The inner end of a lattice jib arm needs an upright that joins its two chords and carries a pivot hub at each end.

Heights are from the post's foot:
- Length between the hubs' seats: 632 mm.
- Each hub is 92 mm across, and has a tail of 58 mm diameter that enters the post by 40 mm. Its short spigot will be turned to suit the post's bore.
- An M20 rod down the middle clamps the hubs with 100 kN.
- A rail 50 mm wide and 55 high is welded to the outer face, from 2 mm up. A 40 mm square hollow chord is welded on centred at 609 mm; its cavity must breathe into the post.
- Each hub's bearing pushes sideways with 15 kN, 18.5 mm beyond the post's end.
- 150 a year.

Two neighbours choose the section. The hub's tail needs a bore over 58 mm, and the rail needs a flat face at least 50 wide. A 70 x 70 x 4 tube has 62 inside and, with its 8 mm corners, 54 of flat. A 60 tube would fail on both counts, and the hub's 92 covers the end of a 70 tube almost to its corners.

Its section of about 1,010 mm² carries the 100 kN clamp at 99 MPa. Where the rail joins, the bearing is some 48 mm away, so bending adds 0.7 kN m, or 35 MPa. S355 takes that with room to spare.

The tube is sawn to length, and both cuts must be square, as the hubs seat on them. One 6 mm hole through the outer wall, 609 mm up, opens into the chord.

The part in build123d (millimetres):

```python
"""Root post."""

from build123d import *

COLUMN_TOP = 3800
SECTOR_T = 12
SECTOR_Z = 3092
SECTOR_TOP = SECTOR_Z + SECTOR_T
HUB_H = 30
HUB_GAP = 2
POST, POST_WALL = 70, 4
POST_Z = SECTOR_TOP + HUB_GAP + HUB_H
POST_L = COLUMN_TOP - HUB_GAP - HUB_H - POST_Z
ROOT = POST / 2
CHORD_Z = 3745


def hollow_section(w, h, wall, length):
    """Cold-formed, with corners of twice the wall."""
    with BuildPart() as part:
        with BuildSketch():
            RectangleRounded(w, h, 2 * wall)
            RectangleRounded(w - 2 * wall, h - 2 * wall, wall, mode=Mode.SUBTRACT)
        extrude(amount=length)
    return part.part


with BuildPart() as part:
    add(hollow_section(POST, POST, POST_WALL, POST_L))
    with Locations(Plane((ROOT, 0, CHORD_Z - POST_Z), z_dir=(1, 0, 0))):
        Hole(3, POST_WALL + 1)  # vents the post into the chord

result = part.part
```
